Each rotor of a folding quadcopter hangs on one of these. Datum: hinge axis, x toward the rotor, z above the craft's floor, mm.

- One shape for all four corners; 800,000 a year.
- Hinge post: 3.6 across at z = 4.4, widening 0.6° per side upward. Shoulder above at z = 13.2, pad below at 3.9, spigot 5.5 across up to 5.0.
- Detent: a roof finger presses the barrel's back at radius 4.1, above z = 7.2. At either end of travel its nose edge lies 54.5° from the back's centre.
- Open stop: 4.62 from the centreline, x = 4 to 6.
- Motor: 7 × 16, axis z = 6.8, front x = 31, sheds 1.6 W; two 0.8 leads leave past the hinge. Its pinion, 4.32 across, lies on the same axis at x = 34.6 to 37.
- Rotor axis x = 41.5: gear radius 5.62, upper bush 2.5 × 2 from z = 8.2, propeller's hub down to 12.0, its blades to 12.9.
- A cover closes it below z = 6.8.
- Knock: 10 N at the rotor, up, down or toward the open stop.

One shape for left and right means everything mirrors about the centreline, including the detent. A land covers 120° of the barrel's back and ends in 35° ramps. The finger's nose edge stops at 54.5°, which is 5.5° short of the land's foot at 60°, so it still presses on the ramp and pushes the arm against its stop.

The arm is an ABS moulding, open below at the motor's axis, so it needs no side core. The barrel is 9.2 mm across and keeps a closed bearing of 3.75 mm bore for 7.7 mm of height, to resist the 415 N mm of a knock. The leads pass in a groove round its foot instead of cutting through it.

The motor's housing is 8.9 mm wide, which leaves about 0.9 mm of wall beside the can. Six pairs of slots let its heat out. Over the rotor axis a 4.2 mm collar holds the bush in a seat 0.03 mm tight, with a shoulder above that takes the lift. Two screw bosses and two keys at the seam make arm and cover bend together.

CAD program (CadQuery, mm):

```python
"""Arm."""

import math
import cadquery as cq

WALL = 1.0
DRAFT, INNER_DRAFT = 1.0, 0.6
SOCKET_DEEP = 0.6
SLIP = 0.1
ARM_SCREW = (1.2, 5)
POD_SCREW = (1.2, 4)
PILOT = 0.8  # of the screw's diameter
BARREL_R, BARREL_Z = 4.6, (4.0, 13.1)
HINGE_PLAY, END_PLAY = 0.15, 0.1
POST_D = 3.6
SPIGOT_TOP = 5.0
LEAD_GROOVE = (2.8, 3.7)
LEAD_TOP = 6.1
LEAD_NOTCH = 3.6
DETENT_R, DETENT_FLOOR, DETENT_Z, DETENT_TOP = 4.1, 3.6, 7.2, 8.6  # radii of the free nose and of the relief; the finger's tip and the land's top
DETENT_LAND = 120
DETENT_SLOPE = 35
RELIEF_END = 2.2  # where the relief runs out into the arm's flanks
ARM_L, ARM_Z, ARM_WALL, ROOT_WALL = 41.5, 6.8, 1.0, 1.2
SHOULDER = [(4.4, 13.1), (5.9, 9.6)]
ROOT_END, ROOT_TOP, ROOT_CHAMFER, ROOT_BLEND, ROOT_ROOM = 13.4, 11.8, (1.9, 2.2), 1.2, 3.9
TUBE_END, TUBE_W, TUBE_H, TUBE_R = 31.8, 8.9, 9.2, 3.7
VENT_FIRST, VENT_PITCH, VENTS, VENT_W, VENT_SPAN = 15.9, 2.8, 6, 1.2, (0.75, 3.2)  # through both halves, to cool the motor
POD = [(-9.8, 4.45), (-5.5, 6.8), (2.4, 6.9), (10, 1.3)]  # half outline about the rotor axis
POD_Z = (2.4, 9.2)
POD_ROOM_R = 5.9
HOOD = (35.8, 39.8, 2.3)  # ridge, foot, half width at the top
COLLAR_D, COLLAR_TOP = 4.2, 11.6
TAB_SCREW_X = 12.3
TIP_SCREW_X = ARM_L + 7.7
TAB_SEAT, TIP_SEAT, SEAT_T, SCREW_ROOM = 3.4, 3.8, 0.9, 0.5
KEY_AT, KEY, KEY_TURN, KEY_DEEP, SOCKET_TOP = (35.5, 4.6), (2, 1.1), 25, 1.4, 6  # keys and a deep socket make the halves bend as one
ARM_BOSSES = [(TAB_SCREW_X, 3.0, TAB_SEAT, ARM_SCREW), (TIP_SCREW_X, 2.9, TIP_SEAT, POD_SCREW)]  # x, diameter, the head's seat, the screw
MOTOR_D = 7
MOTOR_L = 16
MOTOR_FRONT = 31
MOTOR_NOSE = 2.5
MOTOR_PLAY = 0.04  # for the silicone adhesive that keeps the can from turning, hot or cold
MODULE = 0.4
PINION_TEETH = 9
BUSH_D = 2.5
BUSH_BORE = 1.5
BUSH_L = 2
BUSH_Z = (3.4, 8.2)
SHAFT_D = BUSH_BORE - 0.03
PRESS = 0.03  # the bush's seat is so much narrower than the bush
FAR = 45


def sin(angle):
    return math.sin(math.radians(angle))


def cos(angle):
    return math.cos(math.radians(angle))


def tan(angle):
    return math.tan(math.radians(angle))


def polar(r, angle):
    return cq.Vector(r * cos(angle), r * sin(angle), 0)


def cone(at, z, r_low, r_high, height):
    return cq.Workplane(obj=cq.Solid.makeCone(r_low, r_high, height, cq.Vector(*at, z), cq.Vector(0, 0, 1)))


def peg(at, d, root, tip):
    """A drafted round boss or core pin, of diameter d at its tip."""
    radii = (d / 2 + abs(tip - root) * tan(INNER_DRAFT), d / 2)[::1 if tip > root else -1]
    return cone(at, min(root, tip), *radii, abs(tip - root))


def rib(at, size, root, tip, turn=0):
    """A drafted rib or pocket, of that size at its tip."""
    grow = 2 * abs(tip - root) * tan(INNER_DRAFT)
    foot = cq.Plane(origin=(*at, root), xDir=(cos(turn), sin(turn), 0), normal=(0, 0, math.copysign(1, tip - root)))
    return cq.Workplane(foot).rect(size[0] + grow, size[1] + grow).extrude(abs(tip - root), taper=INNER_DRAFT)


def pilot_hole(at, screw, mouth, floor):
    """Pilot for a thread-forming screw that comes from below, with its lead-in."""
    r = PILOT * screw[0] / 2
    hole = cone(at, mouth, r, r - (floor - mouth) * tan(INNER_DRAFT), floor - mouth)
    return hole.union(cone(at, mouth, screw[0] / 2, r - 0.05, 0.3))


def ramp_way(turn):
    """Up a detent ramp that starts at this angle about the hinge."""
    return polar(1, turn + 90 - DETENT_SLOPE)


def pod_plan():
    points = [(ARM_L + x, -y) for x, y in POD] + [(ARM_L + x, y) for x, y in POD[::-1]]
    outline = cq.Face.makeFromWires(cq.Wire.makePolygon([cq.Vector(x, y, ARM_Z) for x, y in points], close=True))
    outline = outline.fillet2D(4, [v for v in outline.Vertices() if abs(v.X - ARM_L) < 6])
    outline = outline.fillet2D(0.8, [v for v in outline.Vertices() if v.X > ARM_L + 9])
    return outline.outerWire()


def motor_tube(way, end):
    """Upper or lower half of the motor's housing."""
    lean = TUBE_H / 2 * tan(DRAFT)
    start = ROOT_END - 0.3
    return (
        cq.Workplane("YZ", origin=(start, 0, 0))
        .polyline([
            (TUBE_W / 2, ARM_Z),
            (TUBE_W / 2 - lean, ARM_Z + way * TUBE_H / 2),
            (lean - TUBE_W / 2, ARM_Z + way * TUBE_H / 2),
            (-TUBE_W / 2, ARM_Z),
        ])
        .close()
        .extrude(end - start)
        .faces(">Z" if way > 0 else "<Z")
        .edges("|X")
        .fillet(TUBE_R)
    )


def hood(inset=0):
    """The ramp over the pinion."""
    ridge, foot, half = HOOD
    top, slope = ARM_Z + TUBE_H / 2 - inset, inset * 0.25
    ramp = (
        cq.Workplane("XZ")
        .polyline([
            (TUBE_END + 1.1 * inset, ARM_Z),
            (foot - slope, ARM_Z),
            (foot - slope - 0.05, POD_Z[1] - inset - 0.1),
            (ridge - slope, top - 0.1),
            (TUBE_END + 1.2 * inset, top - 0.1),
        ])
        .close()
        .extrude(TUBE_W, both=True)
    )
    side = [(TUBE_W / 2 - 0.1 - inset, ARM_Z), (TUBE_W / 2 - 0.2 - inset, POD_Z[1] - 0.4 * inset - 0.1), (half - 0.45 * inset, top)]
    section = cq.Workplane("YZ").polyline(side + [(-y, z) for y, z in side[::-1]]).close().extrude(2 * FAR)
    return ramp.intersect(section)


def vents():
    return (
        cq.Workplane()
        .pushPoints([(VENT_FIRST + k * VENT_PITCH, side * sum(VENT_SPAN) / 2) for k in range(VENTS) for side in (1, -1)])
        .slot2D(VENT_SPAN[1] - VENT_SPAN[0], VENT_W, 90)
        .extrude(BARREL_Z[1])
    )


def drive_room(floor):
    """Seat of the motor, notch for its nose, and the room of the gears."""
    start, length = TUBE_END + 1.1 * ARM_WALL, ARM_L - TUBE_END - 2
    gears = cq.Workplane(origin=(ARM_L, 0, ARM_Z)).circle(POD_ROOM_R).extrude(floor - ARM_Z, taper=INNER_DRAFT)
    pinion = (
        cq.Workplane(origin=(start + length / 2, 0, ARM_Z))
        .rect(length, 2 * PINION_R + 2)
        .extrude(floor - ARM_Z, taper=INNER_DRAFT)
    )
    motor = (
        cq.Workplane("YZ", origin=(MOTOR_FRONT - MOTOR_L - 0.05, 0, ARM_Z))
        .circle((MOTOR_D + MOTOR_PLAY) / 2)
        .extrude(MOTOR_L + SLIP)
    )
    nose = cq.Workplane("YZ", origin=(TUBE_END, 0, ARM_Z)).circle(MOTOR_NOSE / 2 + SLIP).extrude(1.5, both=True)
    return gears.union(pinion).union(motor).union(nose)


def bush_seat(mouth, floor):
    """Press seat of a bush, with its lead-in."""
    r = (BUSH_D - PRESS) / 2
    return (
        cq.Workplane("XZ", origin=(ARM_L, 0, 0))
        .polyline([(0, mouth), (r + 0.15, mouth), (r, mouth + 0.3), (r, floor), (0, floor)])
        .close()
        .revolve(360, (0, 0), (0, 1))
    )


def seam_keys():
    right, left = [rib((KEY_AT[0], side * KEY_AT[1]), KEY, ARM_Z + 0.2, ARM_Z - KEY_DEEP, side * KEY_TURN) for side in (1, -1)]
    return right.union(left)


def root_form(inset=0):
    """Barrel and root block: the outside, or with an inset the room in them."""
    (x0, z0), (x1, z1) = SHOULDER
    wide, deep = ROOT_CHAMFER
    r = BARREL_R - inset
    root = (
        cq.Workplane(origin=(0, 0, BARREL_Z[0]))
        .moveTo(0, r)
        .threePointArc((-r, 0), (0, -r))
        .lineTo(ROOT_END, -r)
        .lineTo(ROOT_END, r)
        .close()
        .extrude(BARREL_Z[1] - inset - BARREL_Z[0], taper=INNER_DRAFT)
    )
    if not inset:
        root = root.faces(">Z").edges("not >X").fillet(ROOT_BLEND / 3)
    edge = [(BARREL_R + wide - inset / 2, ROOT_TOP - 2 * deep - inset), (BARREL_R - wide - inset / 2, ROOT_TOP - inset)]
    crown = (
        cq.Workplane("YZ", origin=(x0 - 2, 0, 0))
        .polyline(edge + [(-y, z) for y, z in edge[::-1]] + [(-10, 20), (10, 20)])
        .close()
        .extrude(ROOT_END)
    )
    if not inset:
        crown = crown.edges("|X").edges(">>Z[1]").fillet(ROOT_BLEND)
    beyond = (
        cq.Workplane("XZ")
        .polyline([(x0 - inset, z0), (x1 - inset, z1), (x1 - inset + 0.1, 0), (FAR, 0), (FAR, 20), (x0 - inset, 20)])
        .close()
        .extrude(10, both=True)
    )
    return root.cut(crown.intersect(beyond))


def root_room():
    """Inside of the root block, and the groove for the leads in the barrel's foot."""
    inner, outer = LEAD_GROOVE
    groove = (
        peg((0, 0), 2 * outer - 0.04, BARREL_Z[0], LEAD_TOP)
        .union(rib((0, 0), (2 * BARREL_R + 1, LEAD_NOTCH), BARREL_Z[0], LEAD_TOP))
        .cut(peg((0, 0), 2 * inner, LEAD_TOP, SPIGOT_TOP + END_PLAY))
    )
    return (
        root_form(ROOT_WALL)
        .cut(rib((ROOT_ROOM - FAR / 2, 0), (FAR, FAR), 20, 0))
        .union(groove)
        .union(rib((ROOT_END + 0.4, 0), (2.6, MOTOR_D - 0.6), BARREL_Z[0], ARM_Z + 1))
    )


def detent_grooves():
    """Relief of the barrel's back, either side of the land and over it."""
    foot = 180 - DETENT_LAND / 2
    land = [polar(DETENT_R, foot) + ramp_way(foot) * k for k in (-1.3, 2)]
    low, high = DETENT_Z - 0.2, BARREL_Z[1] + 0.1
    end = cq.Vector(RELIEF_END, BARREL_R, 0)
    turn = math.degrees(math.atan2(end.y, end.x) + math.acos(DETENT_FLOOR / end.Length))
    r = DETENT_FLOOR + (high - low) * tan(INNER_DRAFT)
    tangent = polar(r, turn)
    beyond = tangent + (end - polar(DETENT_FLOOR, turn)) * 1.3
    # what the relief leaves of the barrel, widest at its foot
    core = (
        cq.Workplane(origin=(0, 0, low))
        .moveTo(tangent.x, tangent.y)
        .threePointArc((-r, 0), (tangent.x, -tangent.y))
        .lineTo(beyond.x, -beyond.y)
        .lineTo(beyond.x, beyond.y)
        .close()
        .extrude(high - low, taper=INNER_DRAFT)
    )
    length = RELIEF_END + 0.5 + 6
    relief = cq.Workplane(origin=(length / 2 - 6, 0, low)).rect(length, 12).extrude(high - low)
    between = (
        cq.Workplane()
        .polyline([(p.x, p.y) for p in land] + [(-9, 0)] + [(p.x, -p.y) for p in land[::-1]])
        .close()
        .extrude(DETENT_TOP)
    )
    return relief.cut(core).cut(between)


def hinge_bore():
    """Tapers as its post does, and has a lead-in at the top."""
    bore = peg((0, 0), POST_D + HINGE_PLAY, BARREL_Z[1], SPIGOT_TOP - SOCKET_DEEP)
    return bore.union(cone((0, 0), BARREL_Z[1] - 0.4, POST_D / 2 + 0.1, POST_D / 2 + 0.45, 0.4))


def make_arm():
    pod = (
        cq.Workplane(origin=(0, 0, ARM_Z))
        .add(pod_plan())
        .toPending()
        .extrude(POD_Z[1] - ARM_Z, taper=DRAFT)
        .faces(">Z")
        .edges()
        .fillet(0.4)
    )
    collar = peg((ARM_L, 0), COLLAR_D, POD_Z[1] - 0.5, COLLAR_TOP).faces(">Z").edges().chamfer(0.4)
    shaft_hole = cq.Workplane(origin=(ARM_L, 0, BUSH_Z[1])).circle(SHAFT_D / 2 + 0.28).extrude(COLLAR_TOP)
    arm = (
        root_form()
        .union(motor_tube(1, TUBE_END + 0.3))
        .union(pod)
        .union(hood())
        .union(collar)
        .cut(root_room())
        .cut(drive_room(POD_Z[1] - ARM_WALL))
        .cut(hood(ARM_WALL))
        .cut(vents())
        .cut(detent_grooves())
        .cut(hinge_bore())
        .cut(bush_seat(POD_Z[1] - ARM_WALL, BUSH_Z[1] + BUSH_L))
        .cut(shaft_hole)
        .union(rib((TAB_SCREW_X - 3.4, 0), (5, WALL), ROOT_TOP - 0.5, SOCKET_TOP + 2 * SLIP))  # braces the root screw's boss
        .union(seam_keys())
    )
    for (x, d, seat, screw), root in zip(ARM_BOSSES, (ROOT_TOP - 0.5, ARM_Z + 0.5)):
        arm = arm.union(peg((x, 0), d, root, seat + SEAT_T))
        arm = arm.cut(pilot_hole((x, 0), screw, seat + SEAT_T, seat + screw[1] + SCREW_ROOM))
    return arm


PINION_R = MODULE * PINION_TEETH / 2

result = make_arm()
```
